A small acetal gear in the brush drive of a pool robot turns on a stub of the ASA chassis. The stub must not wear, so we want a part between them that can be changed.

From the pad at the stub's root: the stub is 12.0 diameter there, 9.5 long, and narrows by 0.6 degrees a side. The pad is 21 across. It has a blind hole, 2.5 diameter and 1.6 deep, 8.2 from the axis. The gear starts 1.7 above the pad and is 8.2 long; its bore is 16.3 at that end and narrows outward by 0.6 degrees a side. The web of the drive wheel keeps the gear on: it stands 10.2 above the pad, or 10.5 when the wheel has moved out by its play.

The gear turns at up to 80 rpm. It presses with about 50 N in normal work, and with 185 N if the brush jams and the motor reaches its limit. Everything runs in pool water with fine grit, without grease. 80,000 a year.

The sleeve is HDPE, which runs in water against acetal without grease and is cheap to replace. The gear bears on 7.3 of its length, up to the bevel at its end. Under 185 N the pressure is 185 / (16 x 7.3) = 1.6 MPa, and in normal work 0.4.

Its outside is 16 and tapers with the gear's bore, leaving 0.15 a side for water and grit to pass. Its own bore, 12.15, follows the taper of the stub and slips on by hand. That leaves a wall of about 1.9.

The sleeve must stand still, so that the wear falls on it and not on the stub. A peg 2.2 across and 1.4 long enters the pad's hole and holds it. The gear and the wheel's web let the sleeve slide out by 10.5 - 8.2 - 1.5 = 0.8 at most, so 0.6 of the peg stays in the hole. A flange 20.8 across and 1.5 thick keeps the gear off the pad, with 0.2 of play. The sleeve ends flush with the stub. The mould parts at the flange, with the bore on its core.

The part in CadQuery (millimetres):

```python
"""Transfer sleeve."""

from math import radians, tan
import cadquery as cq

DRAFT = 0.6
SLIP = 0.15
SLEEVE_FLANGE = 1.5
PEG = (2.2, 1.4)
GEAR_W = 7.8
TRANSFER_STUB = 12
TRANSFER_SLEEVE = 16


def rod(at, way, d, length, draft=0.0):
    """A round that starts at a point and narrows along its way by the draft."""
    return cq.Solid.makeCone(d / 2, d / 2 - length * tan(radians(draft)), length, cq.Vector(*at), cq.Vector(*way))


def peg_reach(outside):
    """How far from its axis a sleeve carries the peg that keeps it from turning."""
    return outside / 2 + 0.2


bore = TRANSFER_STUB + SLIP
outside = TRANSFER_SLEEVE
length = GEAR_W

slim = lambda z: z * tan(radians(DRAFT))
top = SLEEVE_FLANGE + 0.2 + length

result = (
    cq.Workplane("XZ")
    .polyline([
        (bore / 2 + 1, 0),
        (outside / 2 + 2.4, 0),
        (outside / 2 + 2.4, SLEEVE_FLANGE),
        (outside / 2, SLEEVE_FLANGE),
        (outside / 2 - slim(length), top - 0.5),
        (outside / 2 - slim(length) - 0.5, top),
        (bore / 2 - slim(top), top),
        (bore / 2 - slim(1), 1),
    ])
    .close()
    .revolve(360, (0, 0, 0), (0, 1, 0))
    .union(cq.Workplane(obj=rod((peg_reach(outside), 0, 0), (0, 0, -1), *PEG, 2)))
)
```
